- Covers the end of each handle of a bolt cutter and gives a gloved hand its hold.
- Neighbour: steel tube, 19 mm outside, ending 150 mm from the handle head's shoulder. The tube is dented up to about 25 mm from that shoulder; leave this part bare.
- The tube's axis starts 28 mm from the tool's centre line at the shoulder and splays outward by 11°. The other handle mirrors it. This is with new edges: as they wear, the user backs off a stop screw by up to 8 turns, and the angle between the handles closes by up to 8° more, about a pivot on the centre line 76.5 mm ahead of the shoulder.
- Between the shut grips at least 35 mm must stay free for knuckles.
- Hand length: at least 100 mm.
- The storage pocket allows 12 mm beyond the tube's end.
- The hand pushes with up to 900 N and must not slip off the end.
- Rain, mud, grease. It must stay on without glue. 60,000 a year.

Grease points to NBR rubber, and 60,000 a year pays for an injection mould with a core that draws out at the mouth. Plain NBR cracks in sun and ozone, the more so when stretched as here, so the compound must hold carbon black and an antiozonant.

The bore is 17.8 mm, so it stretches by 1.2 mm over the tube and holds by friction. A 1 mm lead at the mouth starts it.

The grip is 112.5 mm long: 101 mm over the tube and a closed end of 11.5 mm, inside the 12 mm allowed. Its mouth then lies 49 mm from the shoulder, clear of the dent.

The body swells from about 21 mm across at the mouth to 31 mm to fill the palm. A 35 mm knob at the back, its crest 102 mm from the mouth, keeps the hand from slipping off the end. The closest point between the shut grips is at the mouths, about 53 mm on new edges.

With the stop fully backed off for wear, the handles shut 8° further. A 31 mm collar at the front, 43 mm from the shoulder, would then leave only about 25 mm, 10 mm too little for knuckles. So the grip has no front collar, and starts further back, where the tubes are further apart, with only 1.5 mm of rubber. There the tube's axis is then 28.57 mm from the centre line and the stretched rubber reaches 10.84 mm inward, which leaves 2 × (28.57 − 10.84) = about 35.5 mm. From the mouth to the foot of the knob the rubber thickens no faster than the tubes splay, and at the knob's crest about 47 mm is left.

The price is that only friction keeps the hand from sliding forward on to the bare tube, a weak spot in grease.

There is no vent, so air is trapped while it is pushed on.

CAD program (CadQuery, mm):

```python
"""Grip. x runs along the tube from the grip's mouth, which lies GRIP_X from the handle head's shoulder, to the closed end."""

import cadquery as cq

TUBE_D = 19
TUBE_L = 150
GRIP_STRETCH = 1.2
GRIP_X, GRIP_LEAD = 49, 1
# Thin at the mouth and without a front collar, so that worn edges still leave 35 mm between the shut grips for knuckles
GRIP = [(0, 10.4), (10, 11.6), (20, 12.8), (30, 14), (50, 15.6), (70.5, 15.3),
        (85.5, 14.4), (91.5, 14.1), (96.5, 15.5), (102, 17.5), (108, 14.8), (111, 9), (112.5, 0)]

bore, depth = (TUBE_D - GRIP_STRETCH) / 2, TUBE_L - GRIP_X
grip = (
    cq.Workplane("XY")
    .moveTo(*GRIP[0])
    .spline(GRIP[1:], tangents=[(1, 0.12), (0, -1)], scale=False, includeCurrent=True)
    .lineTo(depth, 0)
    .lineTo(depth, bore)
    .lineTo(GRIP_LEAD, bore)
    .lineTo(0, bore + GRIP_LEAD)
    .close()
    .revolve(360, (0, 0, 0), (1, 0, 0))
)

result = grip
```
